The chest half of a toy robot's body. It joins head, underbody and wheels and carries the controls. Datum: x middle, y seam (front negative), z floor; mm.

- Rear half: screws at (±36.5, 43) and (±37, 72). Its bosses end at y -8; a 2.4 mm ear of the underbody lies in the lower joints.
- Head: oval neck 44 × 30, flanges at z 80.7 and 83.9.
- Board: front face at y -29, screws at (±15, 38), (±31, 54).
- Push button: triangle (±21.7, 45.5), (0, 74.7), flange seat at y -38.4.
- Switch knob: 6.6 diameter, z 40.3, travel ±2.5.
- Window round the button, top corners (±33.3, 80), fitted from inside.
- Side wheels: 59 diameter, axis y 0, z 29.5, from x 45.8, rising 1.2. Axle neck 10, shoulder 14 at x 42.9; 90 N outward pull.
- Underbody rim at z 27.
- 850 mm drops. 100,000 a year.

Everything reaches this shell from behind, so it is moulded in ABS to open along y. The wall is 2.2 mm, for the drops, but only 1.4 mm where the hips, flanks and lamp fields are sunk by 0.8 mm.

Half a collar, 3.1 mm high, enters the 3.2 mm gap between the neck's flanges; the rear half completes the ring. The lower screw bosses end at y -10.4 and the upper ones at -8, which leaves exactly the room for the 2.4 mm ears.

The wheel arch has a radius of 31 mm. That is 1.5 mm round the tread, enough for its 1.2 mm rise. The axle's neck lies in a slot 10.6 mm wide, so the 14 mm shoulder catches 1.7 mm of wall in this half and cannot be pulled out.

A guide about 1.4 mm thick surrounds the button and ends in its flange seat. The mould's outer half forms the guide's bore and the knob's slot; the inner half forms the guide's outside and the seat. A 1.5 mm lip along the upper flanks keeps the seam in line.

The part in FreeCAD (millimetres):

```python
"""Front torso."""

import math
import FreeCAD as App
import Part
from FreeCAD import Vector

SIDES = (-1, 1)
WALL, THIN = 2.2, 1.6  # shells, inner pieces
DRAFT, BOSS_DRAFT = 1, 0.6
SLOPE = math.tan(math.radians(DRAFT))
PLAY, GLUE = 0.2, 0.1
RELIEF, RECESS, GATE_ROOM = 1, 0.8, 0.35
LIP = 1.5
LIP_INSET = 1.2
FLANK_LIP_Z = 66
PILOT = 2.15
BOSS = 5.2
WEB = 1.3
TORSO = ((12, 48, 45, 53, 9, 0.33, 2.2), (18, 50, 48.5, 55.5, 9, 0.33, 2.2), (26, 51, 50.3, 56.5, 10, 0.33, 2.2), (36, 51.3, 50, 54.5, 10, 0.33, 2.2),
         (46, 50, 48, 50, 8, 0.32, 2.3), (58, 47.5, 44.5, 44, 6, 0.3, 2.5), (70, 46, 41, 39, 5, 0.28, 2.7), (79, 44.8, 38.5, 36.5, 4.5, 0.26, 2.8),
         (82.3, 42, 35.5, 33.5, 4, 0.24, 2.8), (83.1, 32, 27, 26, 3, 0.15, 2.5), (83.5, 13, 11, 11, 2.5, 0.05, 2.2))
NECK = (22, 15)
NECK_Z = 83.9
NECK_H = 3.2
NECK_LIP = 3
AXLE_Z, ARCH_R, ARCH_X, FENDER_R, FENDER_X = 29.5, 31, 45.5, 34.8, 51.8
HEM_Z = 27
APRON = ((0, 16.3, 90), (22, 17.5, 6), (25.3, 25.5, 1), (42, HEM_Z, 0.05), (60, HEM_Z))
HIP_PANEL = ((22.5, 20), (60, 20), (60, 45), (38, 48.5, 11))
FLANK_PANEL = ((38.5, 90), (44, 53, 4), (60, 52), (60, 90))
LAMP_RECESS = ((14.5, 36, 0.5), (22.7, 36, 0.5), (29.3, 47.3, 0.5), (21, 46.4, 1))
BARS, BAR_H = ((30.7, 21), (26.2, 17)), 2
BUTTON = ((21.7, 45.5, 4.4), (0, 74.7, 6))
BUTTON_SEAT_Y = -38.4
WINDOW = ((0, 77.7, 7.7), (21.3, 49, 1.6), (27.5, 60, 40), (33.3, 80, 2))  # the button's guide shows as a 1.5 mm rim
WINDOW_BACK = -25.5
SLIDER_Z = 40.3
SLIDER_D = 6.6
SLIDER_SEAT_Y = -45.3
SLIDER_TRAVEL = 2.5
TORSO_SCREWS = ((36.5, 43), (37, 72))
MAIN_BOARD_Y = -29
MAIN_BOARD_SCREWS = ((15, 38), (31, 54))
TAB = 2.4
TORSO_SEAT_Y = -8  # where the rear torso's wells end
REST_X, REST = 12, (-39.5, 33)  # ribs that stand on the base's rim: inner y, top z
STUB_R = 5
WHEEL_FLOAT = 0.5  # the axle's float in the underbody's bearing next to this shell; further out, the tread rises 1.2 mm in the arch

PLANES = {"X": (Vector(1, 0, 0), App.Rotation(Vector(1, 1, 1), 120)),
          "Y": (Vector(0, 1, 0), App.Rotation(Vector(1, 0, 0), 90)),
          "Z": (Vector(0, 0, 1), App.Rotation())}


def polar(at, length, angle):
    return (at[0] + length * math.cos(math.radians(angle)), at[1] + length * math.sin(math.radians(angle)))


def both(half):
    """A whole outline from its right half."""
    return [*half, *((-p[0], *p[1:]) for p in reversed(half) if p[0])]


def pairs(places):
    return [(side * u, v) for u, v in places for side in SIDES]


def ring(corners):
    """A closed wire through corners that are a point or the three points of an arc."""
    edges = []
    for before, corner in zip([corners[-1], *corners], corners):
        edges.append(Part.LineSegment(before[-1], corner[0]).toShape())
        if len(corner) > 1:
            edges.append(Part.Arc(*corner).toShape())
    return Part.Wire(edges)


def outline(points, grow=0.0):
    """A wire through corners (u, v) or (u, v, radius), grown all round."""
    if sum(a[0] * b[1] - a[1] * b[0] for a, b in zip(points, [*points[1:], points[0]])) < 0:
        points = points[::-1]
    corners = []
    for k, p in enumerate(points):
        at = Vector(p[0], p[1], 0)
        before, after = points[k - 1], points[(k + 1) % len(points)]
        a = (at - Vector(before[0], before[1], 0)).normalize()
        b = (Vector(after[0], after[1], 0) - at).normalize()
        turn = math.atan2(a.cross(b).z, a.dot(b))
        out = Vector(a.y + b.y, -a.x - b.x, 0).normalize()
        at = at + out * (grow / math.cos(turn / 2))
        r = max(p[2] + math.copysign(1, turn) * grow, 0) if len(p) > 2 else 0
        reach = r * math.tan(abs(turn) / 2)
        corners.append((at - a * reach, at - out * math.copysign(r / math.cos(turn / 2) - r, turn), at + b * reach) if r else (at,))
    return ring(corners)


def panel(u, v, width, height, radius=0):
    return outline([(u + a * width / 2, v + b * height / 2, radius)[:3 if radius else 2] for a, b in ((-1, -1), (1, -1), (1, 1), (-1, 1))])


def slot(u, v, length, width, angle=0):
    corners = []
    for way in SIDES:
        centre = polar((u, v), way * (length - width) / 2, angle)
        middle = angle if way > 0 else angle + 180
        corners.append([Vector(*polar(centre, width / 2, middle + turn), 0) for turn in (-90, 0, 90)])
    return ring(corners)


def stood(wire, axis, at):
    """A wire drawn on XY, stood on the plane at that place. Across X lie (y, z), across Y (x, z)."""
    normal, turn = PLANES[axis]
    wire.Placement = App.Placement(normal * at, turn)
    return wire


def prism(wire, axis, start, end):
    return Part.Face(stood(wire, axis, start)).extrude(PLANES[axis][0] * (end - start))


def drafted(line, axis, start, end, draft):
    """The outline line(grow) extruded from start to end, narrowing by the draft."""
    inset = abs(end - start) * math.tan(math.radians(draft))
    return Part.makeLoft([stood(line(0), axis, start), stood(line(-inset), axis, end)], True, True)


def pin(at, start, end, d, draft):
    """A round post or hole toward the front, d across at start, widening by the draft."""
    length = start - end
    return Part.makeCone(d / 2, d / 2 + length * math.tan(math.radians(draft)), length, Vector(at[0], start, at[1]), Vector(0, -1, 0))


def brick(xs, ys, zs):
    return Part.makeBox(*(abs(b - a) for a, b in (xs, ys, zs)), Vector(min(xs), min(ys), min(zs)))


def twins(*bodies):
    return [twin for body in bodies for twin in (body, body.mirror(Vector(0, 0, 0), Vector(1, 0, 0)))]


def pilot(at, start, depth):
    return pin(at, start, start - depth, PILOT, -BOSS_DRAFT)


def even(rows, count):
    """Rows at even steps, closer at the ends and where the outline turns, on curves that never overshoot the given ones."""
    steps = [math.hypot(b[0] - a[0], b[1] - a[1]) ** 0.75 for a, b in zip(rows, rows[1:])]
    rates = [[(v - u) / h for u, v in zip(a, b)] for a, b, h in zip(rows, rows[1:], steps)]
    slopes = [rates[0], *([2 * p * q / (p + q) if p * q > 0 else 0 for p, q in zip(a, b)] for a, b in zip(rates, rates[1:])), rates[-1]]
    out = []
    for i in range(count):
        s, k = sum(steps) * (i / (count - 1) - 0.6 * math.sin(math.tau * i / (count - 1)) / math.tau), 0
        while k < len(steps) - 1 and s > steps[k]:
            s, k = s - steps[k], k + 1
        t, h = s / steps[k], steps[k]
        out.append([(1 + 2 * t) * (1 - t) ** 2 * a + t * (1 - t) ** 2 * h * p + t * t * (3 - 2 * t) * b + t * t * (t - 1) * h * q
                    for a, b, p, q in zip(rows[k], rows[k + 1], slopes[k], slopes[k + 1])])
    return out


def plan(row, count=10):
    """A quarter of a row's outline as (x, depth), from the seam to the middle, with its points closer at the corner."""
    power, bow = row[4], row[5]
    fine = []
    for k in range(201):
        c, s = math.cos(k * math.pi / 400), math.sin(k * math.pi / 400)
        r = (abs(c) ** power + s ** power) ** (-1 / power)
        fine.append((r * c, r * s * (1 - bow * (r * c) ** 2)))
    ways = [math.atan2(b[1] - a[1], b[0] - a[0]) for a, b in zip(fine, fine[1:])]
    run = [0]
    for a, b, u, v in zip(fine, fine[1:], ways[:1] + ways, ways):
        run.append(run[-1] + math.dist(a, b) + 0.35 * abs(v - u))
    points = []
    for k in range(count + 1):
        s = run[-1] * k / count
        i = min(sum(r <= s for r in run) - 1, 199)
        t = (s - run[i]) / (run[i + 1] - run[i])
        points.append([size * (a + (b - a) * t) for size, a, b in zip((row[1], row[2]), fine[i], fine[i + 1])])
    return points


def near(items, k):
    return items[max(k - 1, 0)], items[min(k + 1, len(items) - 1)]


def net(inset):
    """The points of the half shell's skin, row by row, drafted from the seam and set in by inset."""
    rows, grid = even(TORSO, 29), []
    for k, row in enumerate(rows):
        a, b = near(rows, k)
        out = Vector(b[0] - a[0], 0, a[1] - b[1]).normalize()
        fade = min(k, len(rows) - 1 - k, 2) / 2
        right = [Vector(x - SLOPE * y * out.x * x / row[1], -y, row[0] - SLOPE * y * out.z * fade) for x, y in plan(row)]
        grid.append(right + [Vector(-p.x, p.y, p.z) for p in right[-2::-1]])
    moved = []
    for k, line in enumerate(grid):
        normals = []
        for j in range(len(line)):
            (a, b), (c, d) = near(line, j), near(grid, k)
            n = (d[j] - c[j]).cross(b - a)
            normals.append(Vector(n.x, n.y if 0 < j < len(line) - 1 else 0, n.z).normalize())
        if k in (0, len(grid) - 1):
            rise = sum(n.z for n in normals) / len(normals)
            normals = [Vector(n.x, n.y, rise) for n in normals]
        moved.append([p - n * inset for p, n in zip(line, normals)])
    return moved


def spline(points, **options):
    curve = Part.BSplineCurve()
    curve.interpolate(Points=points, **options)
    return curve.toShape()


def skin(inset=0.0):
    """The solid within the half shell's skin. It runs a little past the seam, the further the deeper it is set in."""
    wires, more = [], 0.6 + inset / 10
    for line in net(inset):
        past = [p + (p - q) * more for p, q in ((line[0], line[1]), (line[-1], line[-2]))]
        points = [past[0], *line, past[1]]
        curve = spline(points, Parameters=[-more, *(float(k) for k in range(len(line))), len(line) - 1 + more])
        wires.append(Part.Wire([curve, Part.LineSegment(points[-1], points[0]).toShape()]))
    return Part.makeLoft(wires, True, False, False, 8)


def seam(inset, above):
    """The skin's outline on the seam, from well below a height upward, as (x, z)."""
    right = [Vector(line[0].x, line[0].z, 0) for line in net(inset) if line[0].z > above - 30]
    left = [Vector(-p.x, p.y, 0) for p in reversed(right)]
    return Part.Wire([spline(right), Part.LineSegment(right[-1], left[0]).toShape(),
                      spline(left), Part.LineSegment(left[-1], right[0]).toShape()])


def recess(fields):
    """What sinks the skin within these outlines."""
    core = skin(RECESS)
    return [prism(field, "Y", -3, -70).cut(core) for field in fields]


def flipped(points):
    return [(-p[0], *p[1:]) for p in points]


def neck(grow, start, end):
    oval = Part.Ellipse(Vector(0, 0, 0), NECK[0] + grow, NECK[1] + grow)
    return prism(Part.Wire([oval.toShape()]), "Z", start, end)


def neck_ring(z, height, grow=0.0):
    """Half a flat ring round the neck, drafted from the seam."""
    return neck(NECK_LIP + grow, 70, 95).common(
        drafted(lambda g: panel(0, z, 60 + 2 * g, height + 2 * g), "Y", 0, -20, BOSS_DRAFT))


def web(at, toward, start, end, width=WEB):
    """A rib along y that ties a boss to the wall, and has that width at its start."""
    root = width + 2 * abs(end - start) * math.tan(math.radians(BOSS_DRAFT))
    return drafted(lambda g: slot(*polar(at, 7, toward), 14 + 2 * g, root + 2 * g, toward), "Y", end, start, BOSS_DRAFT)


def wheel_well():
    """A drum about the side wheels' axis, outward from a wall that is drafted from the seam."""
    wedge = outline([(ARCH_X - 2 * SLOPE, 2), (70, 2), (70, -70), (ARCH_X + 70 * SLOPE, -70)])
    drum = Part.makeCylinder(ARCH_R, 72 - ARCH_X, Vector(ARCH_X - 3, 0, AXLE_Z), Vector(1, 0, 0))
    drum.rotate(Vector(0, 0, AXLE_Z), Vector(1, 0, 0), -90)
    return drum.common(prism(wedge, "Z", -20, 120))


def fenders():
    profile = [(30, 0), (30, FENDER_R + 1.2), (FENDER_X - 0.3, FENDER_R - 0.6, 2), (FENDER_X, ARCH_R - 2), (FENDER_X, 0)]
    face = Part.Face(stood(outline([(x, AXLE_Z + r, *more) for x, r, *more in profile]), "Y", 0))
    return twins(face.revolve(Vector(0, 0, AXLE_Z), Vector(1, 0, 0), 180))


def torso_room():
    inside = ARCH_X - WALL
    return skin(WALL).common(prism(outline(both([(inside, 2), (inside - 70 * SLOPE, -70)])), "Z", -20, 120))


def above_hem():
    return drafted(lambda g: outline(both([*APRON, (60, 100)]), g), "Y", 0, -70, BOSS_DRAFT)


def torso_blank(sunk):
    """The torso half before it is hollowed: skin, fenders, wheel arches and hem."""
    part = skin().common(brick((-200, 200), (0, -200), (-50, 300)))
    part = part.cut(recess(sunk))
    part = part.fuse(fenders())
    part = part.cut(twins(wheel_well()))
    return part.common(above_hem())


def torso_collar():
    """It lies between the flanges of the head's neck. The head stands on its pads, whose free ends take the gate."""
    return [neck_ring(NECK_Z - NECK_H / 2, NECK_H - GLUE, 0.5),
            *twins(brick((NECK[0] + 0.5, NECK[0] + 9.5), (0, -2.5), (NECK_Z - 1.8, NECK_Z - GLUE / 2)))]


def torso_ports():
    """Openings on the torso's seam, for the head's neck and the necks of the stub axles."""
    width = 2 * (STUB_R + 1.5 * PLAY)
    return [neck(PLAY / 2, 78, 95), *twins(prism(slot(0, AXLE_Z - 1.5, width + 2 * (WHEEL_FLOAT + 1.6), width, 90), "X", 40, 47))]


def rests():
    """They keep the torso from nodding on the base's ears."""
    y, top = REST
    return twins(drafted(lambda g: panel(REST_X, (HEM_Z + GLUE + top) / 2, THIN + 2 * g, top - HEM_Z - GLUE + 2 * g), "Y", -58, y, BOSS_DRAFT))


def button_line(grow=0.0):
    return outline(both(BUTTON), grow)


def window_line(grow=0.0):
    return outline(both(WINDOW), grow)


def window_head(grow):
    """The top of the window's opening, under the chin, with room for the stub of the window's gate."""
    x, top, r = WINDOW[-1]
    return outline(both([(x - 1.4, top - 5), (x, top + GATE_ROOM, r)]), grow)


def window_way():
    """A shallow channel in the roof, along which the window goes in."""
    return drafted(lambda g: window_head(0.35 + g), "Y", 2, WINDOW_BACK - 0.3, BOSS_DRAFT)


def slider_slot(z, d, grow=0.0):
    return slot(0, z, d + 2 * (SLIDER_TRAVEL + grow), d + 2 * (PLAY + grow))


def make_torso_front():
    tips = (TORSO_SEAT_Y - TAB, TORSO_SEAT_Y)

    room = torso_room()
    room = room.cut(twins(*(pin(at, tip, -60, BOSS, BOSS_DRAFT) for at, tip in zip(TORSO_SCREWS, tips)),
                          web(TORSO_SCREWS[1], 10, tips[1] - 0.5, -45)))
    room = room.cut([pin(at, MAIN_BOARD_Y, -60, BOSS, BOSS_DRAFT) for at in pairs(MAIN_BOARD_SCREWS)] + rests())
    room = room.cut([drafted(lambda g: button_line(1.85 + g), "Y", -52, BUTTON_SEAT_Y, DRAFT),
                     prism(panel(0, SLIDER_Z, 17, 9.5, 2), "Y", SLIDER_SEAT_Y, -52)])

    shell = torso_blank([outline(way) for points in (HIP_PANEL, FLANK_PANEL, LAMP_RECESS) for way in (points, flipped(points))])
    raised = skin(-RELIEF)
    shell = shell.fuse([prism(slot(0, z, length, BAR_H), "Y", 1, -70).common(raised) for z, length in BARS])
    shell = shell.fuse(prism(seam(LIP_INSET, FLANK_LIP_Z), "Y", 0, LIP).common(brick((-60, 60), (-5, 5), (FLANK_LIP_Z, 78))))
    shell = shell.cut(room)
    shell = shell.fuse(torso_collar())
    shell = shell.cut([drafted(lambda g: button_line(PLAY + 0.25 + g), "Y", -52, BUTTON_SEAT_Y + 1, DRAFT),
                       prism(window_line(), "Y", WINDOW_BACK, -60), window_way(),
                       drafted(lambda g: window_head(0.3 + g), "Y", -48, WINDOW_BACK, BOSS_DRAFT),
                       drafted(lambda g: slider_slot(SLIDER_Z, SLIDER_D, 0.14 + g), "Y", -53, -44, DRAFT),
                       *torso_ports()])
    shell = shell.cut(twins(*(pilot(at, tip, depth) for at, tip, depth in zip(TORSO_SCREWS, tips, (24, 15))))
                      + [pilot(at, MAIN_BOARD_Y, depth) for spot, depth in zip(MAIN_BOARD_SCREWS, (15, 7.5)) for at in pairs([spot])])
    return shell.removeSplitter()


result = make_torso_front()
Part.show(result)
```
